- Datum: shaft axis and the motor housing's rear face; z rearward, y up, angles from +x.
- Job: closes a servo motor's rear and carries bearing, brake, encoder and connectors. 10,000 a year.
- Housing: bore 90.5; M4 at (±45.1, 26.8), (±26.8, −45.1).
- Bearing: 40 x 12 from z −2, sliding; 1.9 mm spring behind.
- Brake: 77 across, back at z −2.5; M4 at radius 35, 30/150/270°; 3 mm dowel at 90°; 13.4 N m.
- Encoder: 48 across, ends at z 39.3; M3 feet at z 14, radius 32.5, 120/300°.
- Earth: M4, radius 33, 0°.
- Lead sockets up to z 6.5: 14 x 5.2 at radius 37.8 and 7 x 4.2 at 29.3 (328°); 7 x 4.2 at 38.8 (212°).
- Connectors: centres (±19.2, 50.2), z 16.7; M3 on 22 mm square; 16 mm passage.
- Cover: z 33; M3 at (±29.6, 36.6), (±40, −25).
- 115 °C, dust-tight.

Many neighbours meet here at odd places, with pockets, bosses and a deck between them. One A380 die casting gives all that, and machining is kept to the fits, the joint faces and the holes.

The bearing must line up with the far end of the motor. Its 40.02 mm seat, the brake's 77.3 mm seat and the spigot for the housing are therefore turned in one chucking. Warm aluminium outgrows the steel ring by about 40 x 11e-6 x 95 = 0.04 mm, so a groove in the seat takes an O-ring that keeps the ring from creeping.

A 5 mm floor separates brake and encoder and takes the brake's torque through three screws. Ribs 5 mm high stiffen it round the bearing hub. Two windows let the sockets through, each under a bay that gives the leads room to rise. The dowel's hole opens in a funnel about 5.5 mm wide, because the dowel is found blind.

The deck is thick enough for blind M3 threads, so the connector screws open no path for dust.

The model, in build123d:

```python
"""Rear housing.

z = 0 is the motor's front flange face; the brief's datum, the motor housing's rear face, lies at z = 179.5 (HOUSING_END). Axes and angles are the brief's.
"""

import functools
import math
from build123d import *

SQUARE = 98.3
HALF = SQUARE / 2
HOUSING_END = 179.5
REAR_END = 212.5
STOCK = 0.5  # on cast faces that are machined
DRAFT = 1.5  # on the plate's edge and the walls of the encoder's room
CORE_DRAFT = 2.5  # on cores
CAST_R = 0.6  # in corners that are turned out afterwards
LEAD_IN = 0.5  # chamfer on seats and spigots
SPIGOT_PLAY = 0.07
CLEAR = {2.5: 2.9, 3: 3.4, 4: 4.5, 5: 5.5}  # clearance holes
PITCH = {2.5: 0.45, 3: 0.5, 4: 0.7, 5: 0.8, 6: 1}
RIB_TOP, RIB_FOOT = 31.8, 23
LAND = 12.2  # half the height of the side's middle face
CHANNEL_X, CHANNEL_TOP, CHANNEL_FOOT = 46.4, 19.8, 18.2
SCOOP_R, SHOULDER_R, EDGE_R = 9, 4, 0.8
TIE_OUT, TIE_ALONG = 45.1, 26.8  # the screw holes in the ribs
TIE_D = 4
REAR_TIES = [(s * x, y) for s in (1, -1) for x, y in ((TIE_OUT, TIE_ALONG), (TIE_ALONG, -TIE_OUT))]
REAR_BORE = 90.5
SPIGOT_L = 6
GLAND_W = 2
GLAND_DEPTH = 1.2
GLAND_LAND = 1.6
PLATE_T = 3.3
PLATE_END = HOUSING_END + PLATE_T
DECK, DECK_HALF = 50.2, 33.8
CHEEK_TOP = 20
REAR_SIDE = [(33.1, 30.3, 2), (40.8, 19.4, 3), (45.9, 19.2, 2), (45.9, -31.1, 7), (33.3, -31.1, 3), (19.2, -44, 2), (18.8, -48.4, 2)]
WAIST_SIDE = [(33.55, 31, 2), (41.3, 20.2, 3), (48.7, CHEEK_TOP, 1), (48.7, -31.55, 1), (34, -31.55, 3), (20, -44.3, 2), (19.6, -48.85, 2)]
ROOT_SIDE = [(33.65, 33, 2), (42.2, 21, 3), (48.95, CHEEK_TOP + 0.5, 0.8), (48.95, -31.62, 0.8), (35.8, -31.62, 3), (21.4, -44.7, 2), (21, -48.95, 2)]
BLEND = 2.5  # from the plate to the waist
REAR_BEARING = (17, 40, 12)  # 6203
REAR_BEARING_Z = 177.5
REAR_SEAT = REAR_BEARING[1] + 0.02  # H7: the outer ring slides
CREEP_GROOVE, CREEP_Z = 42.5, REAR_BEARING_Z + REAR_BEARING[2] / 2  # an O-ring keeps the outer ring from creeping in the warm seat
WAVE_HIGH = 1.9
WAVE_Z = REAR_BEARING_Z + REAR_BEARING[2]
REAR_HUB_D, REAR_HUB_END, REAR_LIP_BORE = 48, 193.6, 32
FLOOR_Z, FLOOR_BACK = 177, 182
BRAKE_SEAT = 77.3  # centres the brake
CHEEK_CORE, CHEEK_CORE_D, CHEEK_CORE_DEPTH = (42.6, -26.3), 6.5, 24.5
CAVITY_D, LOFT_HALF, LOFT_TOP = 82.6, 28.5, 43  # the encoder's room and the loft under the deck
BAY_AT, BAY_ANGLES, BAY_R = 30, (19, 58), 14  # bays thin the wall at its corners; angles from the bottom
PHASE_ANGLE, SWITCH_ANGLE = 270 + BAY_ANGLES[1], 270 - BAY_ANGLES[1]  # mains and signal leads come up in opposite bays
WINDOWS = [(PHASE_ANGLE, 26.5, 41.5, 18, 6), (SWITCH_ANGLE, 33, 41.9, 10.5, 4)]  # for the sockets: angle, inner and outer radius, width, corner
RIB_T, RIB_H, RIBS = 2.5, 5, [(44, 0), (44, 48), (50, 120), (44, 180), (44, 240), (44, 300)]  # reach and angle
BOSS_D, BOSS_TOP, BOSS_THREAD, BOSS_DRILL = 8, 193.5, 7.5, 9
EARTH_AT = (33, 0)
COVER_SCREWS = [(s * x, y) for s in (1, -1) for x, y in ((29.6, 36.6), (40, -25))]
COVER_THREAD, COVER_DRILL = 6.5, 7.5
PLUG_X, PLUG_Z = 19.2, 196.2
BASE_HOLES = 22
DECK_HOLE = 16
BASE_SCREWS = [(sx * BASE_HOLES / 2, sy * BASE_HOLES / 2) for sx in (1, -1) for sy in (1, -1)]
DECK_THREAD, DECK_DRILL = 5.4, 6.2
BRAKE_SCREWS = [(35, 30 + 120 * k) for k in range(3)]
BRAKE_DOWEL = (35, 90)
DOWEL_HOLE = 3.1
DOWEL_FUNNEL = 6
TETHER_TURN = 120
TETHER_FOOT = 32.5
MIN_Z = (Align.CENTER, Align.CENTER, Align.MIN)


def polar(r, angle):
    return r * math.cos(math.radians(angle)), r * math.sin(math.radians(angle))


def rise(length, angle):
    return length * math.tan(math.radians(angle))


def both_sides(half):
    """A closed outline from its right half, given from the top down."""
    return [*half, *[(-x, *rest) for x, *rest in reversed(half)]]


def outline(corners, plane=Plane.XY):
    """A sketch through corners (x, y), or (x, y, radius) where they are rounded."""
    with BuildSketch(plane) as sketch:
        with BuildLine():
            Polyline([corner[:2] for corner in corners], close=True)
        make_face()
        for x, y, radius in (corner for corner in corners if len(corner) > 2):
            fillet(sketch.vertices().sort_by_distance((x, y, 0))[0], radius)
    return sketch.sketch


def half_section(corners):
    """Half a section (radius, z), to be revolved about z."""
    return outline(corners, Plane.XZ)


def inset(corners, by):
    """A clockwise outline of rounded corners, moved inward all round."""
    moved = []
    for before, (x, y, radius), after in zip([corners[-1], *corners], corners, [*corners[1:], corners[0]]):
        into, out = (Vector(x, y) - Vector(*before[:2])).normalized(), (Vector(*after[:2]) - Vector(x, y)).normalized()
        shift = (into + out).cross(Vector(0, 0, 1)) * (by / (1 + into.dot(out)))
        moved.append((x + shift.X, y + shift.Y, radius + math.copysign(by, into.cross(out).Z)))
    return moved


def drilled(d, depth, thread=0):
    """The section of a hole from z = 0 downward, with the drill's point; if tapped, d is the thread's size."""
    core = d - PITCH[d] if thread else d
    mouth = [(d / 2, 0), (d / 2, -thread), (core / 2, -thread)] if thread else [(d / 2, 0)]
    return [(0, 0), *mouth, (core / 2, -depth), (0, -depth - rise(core / 2, 20))]


@functools.cache
def blind_hole(d, depth, thread=0):
    with BuildPart() as hole:
        revolve(half_section(drilled(d, depth, thread)), Axis.Z)
    return hole.part


UPPER_SIDE = [(HALF, RIB_TOP, EDGE_R), (HALF, RIB_FOOT, EDGE_R), (CHANNEL_X, CHANNEL_TOP, EDGE_R), (CHANNEL_X, CHANNEL_FOOT, EDGE_R), (HALF, LAND, EDGE_R)]
UPPER_CORNER = [(RIB_TOP, HALF, SHOULDER_R), (RIB_TOP, RIB_TOP, SCOOP_R)]
LOWER_HALF = [(x, -y, r) for x, y, r in reversed(UPPER_CORNER + UPPER_SIDE)]


def spigot(bore, root, way):
    """The section of a spigot with its O-ring groove, from its root to its tip."""
    r, tip, floor = (bore - SPIGOT_PLAY) / 2, root + way * SPIGOT_L, bore / 2 - GLAND_DEPTH
    near, far = root + way * GLAND_LAND, root + way * (GLAND_LAND + GLAND_W)
    return [(r, root), (r, near), (floor, near), (floor, far), (r, far), (r, tip - way * LEAD_IN), (r - LEAD_IN, tip)]


def cavity_outline(plane):
    loft_room = outline(both_sides([(LOFT_HALF, LOFT_TOP, 2), (LOFT_HALF / 2, 0)]))
    with BuildSketch(plane) as sketch:
        Circle(CAVITY_D / 2)
        add(loft_room)
        with Locations(*[polar(BAY_AT, side * angle - 90) for angle in BAY_ANGLES for side in (1, -1)]):
            Circle(BAY_R)
        fillet(sketch.vertices().filter_by(lambda v: abs(math.hypot(v.X, v.Y) - CAVITY_D / 2) < 0.01 and abs(v.Y) > 1), 2)
    return sketch.sketch


BOSSES = [EARTH_AT, (TETHER_FOOT, TETHER_TURN), (TETHER_FOOT, TETHER_TURN + 180)]


@functools.cache
def rear_casting():
    front, end, tip, floor = HOUSING_END - STOCK, REAR_END + STOCK, HOUSING_END - SPIGOT_L - STOCK, FLOOR_Z - STOCK
    ring, bore, hub, seat = REAR_BORE / 2 + STOCK, BRAKE_SEAT / 2 - STOCK, REAR_HUB_D / 2, REAR_SEAT / 2 - STOCK
    lip = WAVE_Z + WAVE_HIGH - STOCK
    plate = both_sides([(DECK_HALF + 0.1, DECK + 1.05, 1), (DECK_HALF + 0.1, RIB_TOP, 4), *UPPER_SIDE, *LOWER_HALF])
    stations = ((PLATE_END, ROOT_SIDE, 0.85), (PLATE_END + BLEND, WAIST_SIDE, 0.75), (end, REAR_SIDE, 0.3))  # with the stock on the deck
    channel = [(HALF + 1, RIB_FOOT + 1.5), (CHANNEL_X - 0.2, CHANNEL_TOP + 0.1, EDGE_R), (CHANNEL_X - 0.2, CHANNEL_FOOT - 0.1, EDGE_R), (HALF + 1, LAND - 2.8)]
    with BuildPart() as rear_housing:
        loft([outline(both_sides([(side[0][0], DECK + stock, 1), *side]), Plane.XY.offset(z)) for z, side, stock in stations], ruled=True)
        # the housing's channels run out in the tapering cheeks
        run_out = extrude(outline(channel, Plane.XY.offset(PLATE_END)), end - PLATE_END + 1, dir=(-rise(1, 0.8), 0, 1), mode=Mode.PRIVATE)
        with PolarLocations(0, 2):
            add([run_out, run_out.mirror(Plane.XZ)], mode=Mode.SUBTRACT)
        loft([outline(plate, Plane.XY.offset(front)), outline(inset(plate, rise(PLATE_END - front, DRAFT)), Plane.XY.offset(PLATE_END))], ruled=True)
        revolve(half_section([(0, front + 1), (ring + 0.9, front + 1), (ring + 0.9, front), (ring + 0.2, front, CAST_R), (ring, tip), (bore + 0.1, tip), (bore - 0.2, floor, CAST_R), (0, floor)]), Axis.Z)
        room = extrude(cavity_outline(Plane.XY.offset(end)), end - FLOOR_BACK, dir=(0, 0, -1), taper=DRAFT, mode=Mode.PRIVATE)
        add(room.fillet(0.8, room.edges().group_by(Axis.Z)[0]), mode=Mode.SUBTRACT)
        with Locations(*[(side * CHEEK_CORE[0], CHEEK_CORE[1], front) for side in (1, -1)]):
            Cone(CHEEK_CORE_D / 2, CHEEK_CORE_D / 2 - rise(CHEEK_CORE_DEPTH, CORE_DRAFT), CHEEK_CORE_DEPTH, align=MIN_Z, mode=Mode.SUBTRACT)
        revolve(half_section([(0, FLOOR_BACK - 1), (hub + 2.2, FLOOR_BACK - 1), (hub + 2.2, FLOOR_BACK), (hub + 0.5, FLOOR_BACK, 1.5), (hub, REAR_HUB_END, 0.8), (0, REAR_HUB_END)]), Axis.Z)
        with BuildSketch(Plane.XY.offset(FLOOR_BACK)):
            for reach, angle in RIBS:
                with PolarLocations((hub + reach) / 2, 1, angle):
                    Rectangle(reach - hub + 1, RIB_T + 0.5)
        extrude(amount=RIB_H, taper=CORE_DRAFT)
        with Locations(*[(*polar(*boss), FLOOR_BACK) for boss in BOSSES]):
            Cone(BOSS_D / 2 + 0.4, BOSS_D / 2, BOSS_TOP + STOCK - FLOOR_BACK, align=MIN_Z)
        with BuildSketch(Plane.XY.offset(FLOOR_BACK)):
            for angle, inner, outer, width, corner in WINDOWS:
                with PolarLocations((inner + outer) / 2, 1, angle):
                    RectangleRounded(outer - inner, width, corner)
        extrude(amount=FLOOR_BACK - tip, dir=(0, 0, -1), taper=-CORE_DRAFT, mode=Mode.SUBTRACT)
        with Locations((*polar(*BRAKE_DOWEL), floor)):
            Cone(DOWEL_FUNNEL / 2, DOWEL_HOLE / 2 - 0.2, DOWEL_FUNNEL / 2, align=MIN_Z, mode=Mode.SUBTRACT)
        revolve(half_section([(0, floor), (seat + 0.25, floor), (seat - 0.25, lip, CAST_R), (REAR_LIP_BORE / 2, lip), (REAR_LIP_BORE / 2 + 0.3, REAR_HUB_END), (0, REAR_HUB_END)]), Axis.Z, mode=Mode.SUBTRACT)
    return rear_housing.part


REAR_BORES = [  # turned in one chucking with the spigot: the brake's seat, and the bearing's
    (BRAKE_SEAT / 2 + LEAD_IN, HOUSING_END - SPIGOT_L), (BRAKE_SEAT / 2, HOUSING_END - SPIGOT_L + LEAD_IN), (BRAKE_SEAT / 2, FLOOR_Z),
    (REAR_SEAT / 2 + LEAD_IN, FLOOR_Z), (REAR_SEAT / 2, FLOOR_Z + LEAD_IN), (REAR_SEAT / 2, WAVE_Z + WAVE_HIGH)]
DECK_PLANE = Plane((0, DECK, PLUG_Z), x_dir=(1, 0, 0), z_dir=(0, 1, 0))
DECK_SCREWS = [(side * PLUG_X + x, y) for side in (1, -1) for x, y in BASE_SCREWS]
DECK_HOLE_DEPTH = 12

with BuildPart() as rear_housing:
    add(rear_casting())
    revolve(half_section([(SQUARE, REAR_END), (SQUARE, HOUSING_END), *spigot(REAR_BORE, HOUSING_END, -1), *REAR_BORES, (0, WAVE_Z + WAVE_HIGH), (0, REAR_END)]), Axis.Z, mode=Mode.INTERSECT)
    split(bisect_by=DECK_PLANE, keep=Keep.BOTTOM)
    with Locations((0, 0, CREEP_Z)):
        Cylinder(CREEP_GROOVE / 2, GLAND_W, mode=Mode.SUBTRACT)
    with Locations((*polar(*BRAKE_DOWEL), FLOOR_BACK)):
        Hole(DOWEL_HOLE / 2, FLOOR_BACK - FLOOR_Z)
    with Locations(*[(*polar(*boss), BOSS_TOP) for boss in BOSSES]):
        Cylinder(BOSS_D / 2 + 1, 1, align=MIN_Z, mode=Mode.SUBTRACT)
    with Locations(Plane.XY.offset(PLATE_END)), Locations(*REAR_TIES):
        Hole(CLEAR[TIE_D] / 2, PLATE_T + 1)
    with Locations(Plane.XY.offset(FLOOR_BACK)), Locations(*[polar(*screw) for screw in BRAKE_SCREWS]):
        Hole(CLEAR[4] / 2, FLOOR_BACK - FLOOR_Z)
    earth_hole, foot_hole = blind_hole(4, BOSS_DRILL, BOSS_THREAD), blind_hole(3, BOSS_DRILL, BOSS_THREAD)
    cover_hole, deck_hole = blind_hole(3, COVER_DRILL, COVER_THREAD), blind_hole(3, DECK_DRILL, DECK_THREAD)
    for boss, hole in zip(BOSSES, (earth_hole, foot_hole, foot_hole)):
        with Locations((*polar(*boss), BOSS_TOP)):
            add(hole, mode=Mode.SUBTRACT)
    with Locations(Plane.XY.offset(REAR_END)), Locations(*COVER_SCREWS):
        add(cover_hole, mode=Mode.SUBTRACT)
    with Locations(DECK_PLANE):
        with Locations((PLUG_X, 0), (-PLUG_X, 0)):
            CounterSinkHole(DECK_HOLE / 2, DECK_HOLE / 2 + LEAD_IN, DECK_HOLE_DEPTH, 90)
        with Locations(*DECK_SCREWS):
            add(deck_hole, mode=Mode.SUBTRACT)

result = rear_housing.part
```
